The stem's locknut inside a blue ABS regulator knob needs a flush cover of matching look, which stays on in transport at −26 to 74 °C, yet which a fitter can lift off with a flat blade and refit. Measured from the knob's seating ledge, the recess above is 2 mm deep and 37.7 mm wide at the ledge, with an opening of 36.6 mm inside it; a web 16.3 to 18.8 mm below has two opposite windows, 3.2 × 10.3 mm, with their outer edges 14 mm from the axis and a downward-facing catch there at 17.6 mm, undercut 0.75 mm outward. A boss fills the middle to 19.2 mm diameter, the stem may reach within 0.8 mm of the ledge, and the 1,000 a year must come from one small single-cavity mould.

Holding on and letting go have to come from the same feature, so the cap has two spring arms that reach the windows in the web. It is moulded in ABS like the knob, and two side slides form the barbs.

- **Disc:** 37.6 mm wide and 2 mm thick, which fills the recess flush.
- **Arms:** 10 mm wide and 19.7 mm long, tapering from 2.2 to 1.6 mm. Each bends 0.5 mm to enter. The strain is at most 1.5 × 2.2 × 0.5 / 18.2² = 0.5 %, which ABS stands repeatedly.
- **Barbs:** they catch 17.7 mm down, which leaves 0.1 mm of play. Their backs slope at 45°, so a pull bends the arms inward. Square backs would lock the cap in.
- **Pry notch:** 6 mm wide and 2 mm deep in the edge. It reaches about 1.5 mm inside the ledge, so a blade can get under the disc.

The middle stays open for the boss, nut and stem.

The model, in FreeCAD:

```python
"""Knob cap."""

import FreeCAD as App
import Part
from FreeCAD import Vector

BONNET_Z = 48
CEILING = 50
BUSH_FLANGE = 3
BACK_TURNS = 1.5  # turns by which the knob can still be backed out from the position modelled
STOP_SET = 1
HUB_NOSE = 0.5
STEM_PITCH = 1
STEM_THREAD_HI = 23.5
STEM_COLLAR = 4
KNOB_Z = 96.8
KNOB_H = 38.5
KNOB_CAP_D = 37.6
KNOB_CAP_T = 2
ARM_X, ARM_W, ARM_ROOT, ARM_TIP, BARB, BARB_L, CATCH_Z = 14, 10, 2.2, 1.6, 0.5, 2, 1.2
NOTCH_W, NOTCH_DEPTH = 6, 2
STEM_Z = BONNET_Z + CEILING - BUSH_FLANGE - STEM_COLLAR - BACK_TURNS * STEM_PITCH
HUB_Z = STEM_Z + STEM_THREAD_HI + STOP_SET
KNOB_WEB = HUB_Z + HUB_NOSE - KNOB_Z
ARM_L = KNOB_H - KNOB_CAP_T - KNOB_WEB - CATCH_Z + BARB_L + 0.1

catch = BARB_L - ARM_L

# two arms snap into the knob's web; the barbs' backs slope at 45 degrees and let go
profile = [(0, 0), (-ARM_ROOT, 0), (-ARM_TIP, -ARM_L), (-0.2, -ARM_L), (BARB, catch - BARB), (0, catch), (0, 0)]
outline = Part.makePolygon([Vector(ARM_X + x, -ARM_W / 2, z) for x, z in profile])
arm = Part.Face(outline).extrude(Vector(0, ARM_W, 0))
other_arm = arm.mirror(Vector(0, 0, 0), Vector(1, 0, 0))

disc = Part.makeCone(KNOB_CAP_D / 2, (KNOB_CAP_D - 0.1) / 2, KNOB_CAP_T)
rim = [e for e in disc.Edges if e.CenterOfMass.z > KNOB_CAP_T - 0.1]
disc = disc.makeFillet(0.4, rim)
cap = disc.multiFuse([arm, other_arm]).removeSplitter()

# pry notch
notch = Part.makeBox(NOTCH_W, 2 * NOTCH_DEPTH, KNOB_CAP_T, Vector(-NOTCH_W / 2, KNOB_CAP_D / 2 - NOTCH_DEPTH, 0))
corners = [e for e in notch.Edges if abs(e.CenterOfMass.z - KNOB_CAP_T / 2) < 0.01]
notch = notch.makeFillet(0.8, corners)
cap = cap.cut(notch)

result = cap
Part.show(result)
```
